- Needed: the fixed axle for a toothed belt pulley that runs on its own two ball bearings. 20 a year.
- Two clamping supports hold it, each 14 mm thick with an 8 mm bore, and 10 mm apart. Datum: outer face of the first support.
- The pulley is 8.6 mm wide with a 5 mm bore and sits midway between the supports, from 14.7 to 23.3 mm. Only its inner races may be touched; keep contact within 7 mm diameter.
- In the second support sits a sleeve, 8 mm outside and 5 mm inside, from 23.3 to 38 mm; its first 0.7 mm, next to the pulley, is only 6.6 mm outside. It slides onto the axle's end and closes on the race.
- Belt load: up to 100 N across the axle, at the pulley's middle.
- Drinks may drip on it.

One end must fill an 8 mm clamp and the other must pass through a 5 mm bearing, so the axle is stepped. The first 14 mm are 8 mm in diameter and fill the first support. A collar of 6.6 mm, 0.7 mm long, then touches the inner race alone and keeps the pulley clear of the support. From 14.7 mm on, a pin of 4.98 mm runs through the pulley and the sleeve to the far face at 38 mm. The 0.02 mm of play lets pulley and sleeve slide on by hand.

The pin is held on both sides of the pulley. Over the 10 mm gap, 100 N × 10 / 4 = 250 N mm, which bends it to about 21 MPa, so 5 mm is ample.

All diameters are turned in one chucking, which keeps them concentric. Stainless 303 cuts freely and stands drips without plating. Chamfers of 0.4 and 0.5 mm lead the ends into their bores.

The model, in CadQuery:

```python
"""Idler axle."""

import cadquery as cq

SHAFT_D = 8
SK_T = 14
IDLER_GAP, IDLER_W, IDLER_BORE, IDLER_RACE = 10, 8.6, 5, 6.6
AXLE_L, AXLE_SHOULDER = 2 * SK_T + IDLER_GAP, SK_T + (IDLER_GAP - IDLER_W) / 2


def axle_profile():
    big, race, small = SHAFT_D / 2, IDLER_RACE / 2, IDLER_BORE / 2 - 0.01
    return [(big - 0.5, 0), (big, 0.5), (big, SK_T - 0.3), (big - 0.3, SK_T), (race, SK_T), (race, AXLE_SHOULDER),
            (small, AXLE_SHOULDER), (small, AXLE_L - 0.4), (small - 0.4, AXLE_L)]


result = (
    cq.Workplane("XZ")
    .polyline([(0, 0), *axle_profile(), (0, AXLE_L)])
    .close()
    .revolve(360, (0, 0), (0, 1))
)
```
